The last rotating input of a robot arm: from a bevel gear in the wrist, forward into the strain-wave reducer that turns the tool. One per arm, 400 a year.

Measured forward from the wrist's centre:
- bevel gear, 10.5 to 28 mm, bore 11 with a 4 mm key, and an M4 set screw at 23 that bears on the shaft; 2 mm of shims behind it;
- ball bearings 12 × 24 × 6, at 30 to 36 and 72 to 78. Inner rings are pressed on; the housing keeps the outer rings from moving toward each other;
- the reducer's wave generator, from 85 to 102, bore 8 with a flat 3 mm from the centre. An M3 set screw at 89 bears on that flat.

The wave generator pushes along the shaft with about 80 N, in either direction. Torque peaks at 1.3 N m, reversing, up to 2,800 rpm. It runs in grease. The bearings must go on without force through their balls.

The torque is small: in the 8 mm end it makes 16 × 1,300/(π × 8³) = 13 MPa before the flat is cut. So the shaft follows its neighbours' bores, in C45, turned with a tailstock because it is slim, about 90 mm long.

What needs care is the 80 N push. A 15 mm collar fills the space from 78 to 85 mm, between the front bearing and the wave generator's hub. A backward push goes from the hub through the collar into the bearing's inner ring. For the forward push, the M3 screw clamps the hub on the flat, the M4 screw holds the gear on the shaft, and the gear and shims bear on the rear bearing. The collar also rests on the anvil when the bearings are pressed on, which spares the balls.

The journal is 12.01 mm for a light press fit. The rear end is 10.98 mm with one 10 mm keyway; the front end is 7.98 mm. Its flat, 3 mm from the centre, starts 1 mm ahead of the collar and runs out at the end.

CAD program (CadQuery, mm):

```python
"""J6 shaft."""

import cadquery as cq

SNUG = 0.01  # a bearing's inner ring on its journal; each outer ring slides into an H7 seat
KEY_PLAY = 0.02  # of keys, flats and keyed shaft ends

WRIST_MOTOR_SHAFT = 11
WRIST_REDUCER_LENGTH = 37  # strain wave size 17
WAVE_BORE = 8
WAVE_FLAT = 3
SMALL_BEARING = (12, 24, 6)

KEY_RISE = {4: 1.5, 6: 2.5, 8: 3}  # DIN 6885: how far a key stands above its shaft
J6_OUTPUT = 122  # from the wrist centre
MITRE_BACK = 28
MITRE_TOE = 10.5
KEY_LENGTH = 10
SHAFT_COLLAR = 15
J6_BEARING = 72  # where the J6 shaft's front bearing starts
SHAFT_END, JOURNAL = WRIST_MOTOR_SHAFT - KEY_PLAY, SMALL_BEARING[0] + SNUG
MITRE_KEY = (MITRE_TOE + MITRE_BACK) / 2 + 1
KEY_FLOOR = WRIST_MOTOR_SHAFT / 2 + KEY_RISE[4] - 4

EDGE = 0.4  # chamfer on turned edges
STEP_EDGE = 0.4 * (JOURNAL - SHAFT_END) / 2  # smaller on the low journal shoulder

# radii, and the heights at which the steps end
r_end, r_journal, r_collar, r_wave = SHAFT_END / 2, JOURNAL / 2, SHAFT_COLLAR / 2, (WAVE_BORE - KEY_PLAY) / 2
z_start = MITRE_TOE + 1
z_end = MITRE_BACK + 0.5
z_journal = J6_BEARING + SMALL_BEARING[2]
z_collar = J6_OUTPUT - WRIST_REDUCER_LENGTH
z_top = J6_OUTPUT - 21
J6_FLAT = (z_collar + 1, z_top)

shaft = (
    cq.Workplane("XZ")
    .polyline([
        (0, z_start),
        (r_end - EDGE, z_start),
        (r_end, z_start + EDGE),
        (r_end, z_end),
        (r_journal - STEP_EDGE, z_end),
        (r_journal, z_end + STEP_EDGE),
        (r_journal, z_journal),
        (r_collar - EDGE, z_journal),
        (r_collar, z_journal + EDGE),
        (r_collar, z_collar - EDGE),
        (r_collar - EDGE, z_collar),
        (r_wave, z_collar),
        (r_wave, z_top - EDGE),
        (r_wave - EDGE, z_top),
        (0, z_top),
    ])
    .close()
    .revolve(360, (0, 0, 0), (0, 1, 0))
)

# round-ended keyway for the mitre gear
keyway = (
    cq.Workplane("YZ", origin=(KEY_FLOOR, 0, MITRE_KEY))
    .slot2D(KEY_LENGTH, 4, 90)
    .extrude(4)
)

# flat for the strain wave's bore
flat = (
    cq.Workplane("XY", origin=(WAVE_FLAT, 0, J6_FLAT[0]))
    .box(5 - WAVE_FLAT, 10, J6_FLAT[1] - J6_FLAT[0], centered=(False, True, False))
)

result = shaft.cut(keyway).cut(flat)
```
